Needed 460,000 times a year, this is one sheet of the 8.4 mm high stator core of a motor whose twelve-pole ring magnet, 25 mm inside, turns round it at up to 10,000 rpm. The core carries nine coils of 0.43 mm wire, wound in place on nine teeth with about 21 µWb in each, and must reach the winder as a pack that holds together. From the motor's axis, it slides with glue onto a 9.94 mm tube that has a round groove of 2.381 mm diameter, centred at radius 5.76 mm, to set its angle, and it receives three 0.7 mm moulded pegs on an 11.8 mm circle, 120° apart, one in line with the groove.

At 10,000 rpm twelve poles reverse the flux at 1,000 Hz, so the sheet must be thin. M270-35A at 0.35 mm is a stock grade, and this count pays for a progressive die.

The outside is 24.4 mm, for an air gap of 0.3 mm. Teeth 2 mm wide run at 21 µWb / (2 × 8.4 mm), about 1.3 T with the coating allowed for. The ring behind the slots is 1.7 mm wide. Shoes spread each tooth's face towards the magnet and leave a 1.5 mm mouth, wide enough for the wire to be wound through.

The bore is 10 mm, with a round key of 2.28 mm that has 0.05 mm of play all round in the groove. Three 0.8 mm holes take the pegs.

Under the other six teeth, half-sheared studs stand 0.2 mm out of the sheet. At 0.81 mm they are 0.01 mm tight in the 0.80 mm pits of the next sheet, so the die delivers a locked pack.

The model, in CadQuery:

```python
"""Lamination."""

import math
import cadquery as cq

TUBE_D = 9.94  # glue seat in the stack's bore
KEY_GROOVE_D = 2.381  # round groove along the tube
KEY_GROOVE_DEPTH = 0.4
TEETH = 9
TOOTH_PITCH = 360 / TEETH
STATOR_D = 24.4  # air gap 0.3
STATOR_BORE = 10
TOOTH_W = 2  # 1.3 T
ROOT_X = 6.8  # a tooth's root and its shoe, from the axis
SHOE_X = 11
SLOT_MOUTH = 1.5
SLOT_CORNER = 0.3
TIP_CORNER = 0.2
KEY_D = 2.28
KEY_R = TUBE_D / 2 - KEY_GROOVE_DEPTH + KEY_GROOVE_D / 2  # centre of key and groove
PEG_CIRCLE = 11.8
PEGS, PEG_HOLE_D = 3, 0.8
INTERLOCK_CIRCLE = 12.2
INTERLOCK_D, INTERLOCK_H = PEG_HOLE_D + 0.01, 0.2  # half-sheared studs under the other teeth, each tight in the sheet below
LAMINATION_T = 0.35


def polar(radius, angle):
    return radius * math.cos(math.radians(angle)), radius * math.sin(math.radians(angle))


PEG_PLACES = [polar(PEG_CIRCLE / 2, 360 * i / PEGS) for i in range(PEGS)]
INTERLOCK_PLACES = [polar(INTERLOCK_CIRCLE / 2, i * TOOTH_PITCH) for i in range(TEETH) if i % (TEETH // PEGS)]


def across_slot(x, y):
    """A point beside the tooth on +x, seen from the slot's middle line."""
    return polar(math.hypot(x, y), math.degrees(math.atan2(y, x)) - TOOTH_PITCH / 2)


def slot_side(lining=0):
    """One side of the slot on +x: root, corner under the shoe, shoe's tip and mouth; lining narrows it."""
    half, shoe = math.radians(TOOTH_PITCH / 2), SHOE_X - lining
    tip = (shoe * math.sin(half) - SLOT_MOUTH / 2) / math.cos(half)
    flank = TOOTH_W / 2 + lining
    return [across_slot(ROOT_X, flank), across_slot(shoe, flank), across_slot(shoe, tip), (STATOR_D / 2 + 1, -SLOT_MOUTH / 2)]


def slot_outline(lining=0):
    side = slot_side(lining)
    return side + [(x, -y) for x, y in reversed(side)]


def from_axis(edge):
    return math.hypot(edge.Center().x, edge.Center().y)


def make_end_lamination():
    """The first sheet of a pack: its interlocks are pierced through, which parts it from the pack before."""
    blank = cq.Workplane("XY").circle(STATOR_D / 2).extrude(LAMINATION_T)
    slot = cq.Workplane("XY").polyline(slot_outline()).close().extrude(LAMINATION_T)
    for i in range(TEETH):
        blank = blank.cut(slot.rotate((0, 0, 0), (0, 0, 1), (i + 0.5) * TOOTH_PITCH))

    shoe_r = math.hypot(SHOE_X, TOOTH_W)
    blank = blank.edges("|Z").filter(lambda e: from_axis(e) < shoe_r).fillet(SLOT_CORNER)
    blank = (
        blank.edges("|Z")
        .filter(lambda e: from_axis(e) > shoe_r and abs(e.Center().y) > 0.01)
        .fillet(TIP_CORNER)
    )

    key = cq.Workplane("XY").center(KEY_R, 0).circle(KEY_D / 2).extrude(LAMINATION_T)
    bore = cq.Workplane("XY").circle(STATOR_BORE / 2).extrude(LAMINATION_T).cut(key)
    holes = (
        cq.Workplane("XY")
        .pushPoints(PEG_PLACES + INTERLOCK_PLACES)
        .circle(PEG_HOLE_D / 2)
        .extrude(LAMINATION_T)
    )
    return blank.cut(bore).cut(holes)


interlocks = (
    cq.Workplane("XY")
    .workplane(offset=-INTERLOCK_H)
    .pushPoints(INTERLOCK_PLACES)
    .circle(INTERLOCK_D / 2)
    .extrude(LAMINATION_T)
)

result = make_end_lamination().union(interlocks)
```
